- Closes the rear of a wall cabinet, keeps the case square, and is clamped between the cabinet and the wall.
- Datum: centre of the panel.
- It lies in rebates in the two sides, 588 mm apart from edge to edge, 6 mm deep and 1,480 high. The wood to fix into is centred 288 mm either side.
- Top and bottom boards, 18 mm thick, end at the rebate's floor, centred 699 above and below.
- Two hanging rails lie against its front. They have 9 mm holes for 5 mm wall screws, 200 either side and 655 above and below. The fitter uses the play to level the case.
- The rear must lie flat on the wall.
- Timber moisture swings between 8 and 12%.
- 60 needed yearly.

A solid pine panel 588 mm wide would swell by about 6 mm over the year and push the sides apart or open a gap. Plywood hardly moves, so it can be screwed down all round and brace the case against racking.

I use 6 mm pine-faced plywood, which fills the rebate's depth. It is sawn to 587.6 x 1,480, which leaves 0.2 mm at each side. Twenty 3 x 25 screws hold it: seven up each side at 200 mm spacing, and three into each board. Their holes are countersunk from the rear so that no head keeps the cabinet off the wall.

The four wall holes are 9 mm, the same as in the rails. Smaller ones here would take away the fitter's 2 mm of adjustment.

The model, in CadQuery:

```python
"""Back. Origin: middle of the front face, 3 mm forward of the panel's centre; +Y looks toward the wall."""

import cadquery as cq

BOTH = (-1, 1)
WIDTH = 600
HEIGHT = 1480
PANEL = 18
FIT = 0.2  # clearance at each side in the rebates
BACK_T, BACK_LAP = 6, 12  # plywood back and its rebate
HANGER_W = 70
INSIDE = WIDTH - 2 * PANEL
BACK_W = INSIDE + 2 * (BACK_LAP - FIT)
FRAME_W = 50
OPEN_H = HEIGHT - 2 * FRAME_W
BOARD_Z = (OPEN_H + PANEL) / 2  # top and bottom lie flush with the opening
BACK_SCREW = (3, 25)
CLEAR = {3: 3.4, 3.5: 3.9}
BACK_X = INSIDE / 2 + BACK_LAP / 2
BACK_XS, BACK_ZS = (-180, 0, 180), [i * 200 for i in range(-3, 4)]
BACK_HOLES = [(s * BACK_X, z) for s in BOTH for z in BACK_ZS] + [(x, s * BOARD_Z) for s in BOTH for x in BACK_XS]
WALL_HOLE = 9
WALL_X, HANGER_Z = 200, (OPEN_H - HANGER_W) / 2  # for studs at 400 centres
WALL_HOLES = [(s * WALL_X, t * HANGER_Z) for s in BOTH for t in BOTH]

back = (
    cq.Workplane("XY")
    .box(BACK_W, BACK_T, HEIGHT, centered=(True, False, True))
    .copyWorkplane(cq.Workplane("ZX", origin=(0, BACK_T, 0)))
    .pushPoints([(z, x) for x, z in BACK_HOLES])
    .cskHole(CLEAR[BACK_SCREW[0]], 2 * BACK_SCREW[0], 90)
    .pushPoints([(z, x) for x, z in WALL_HOLES])
    .hole(WALL_HOLE)
)

result = back
```
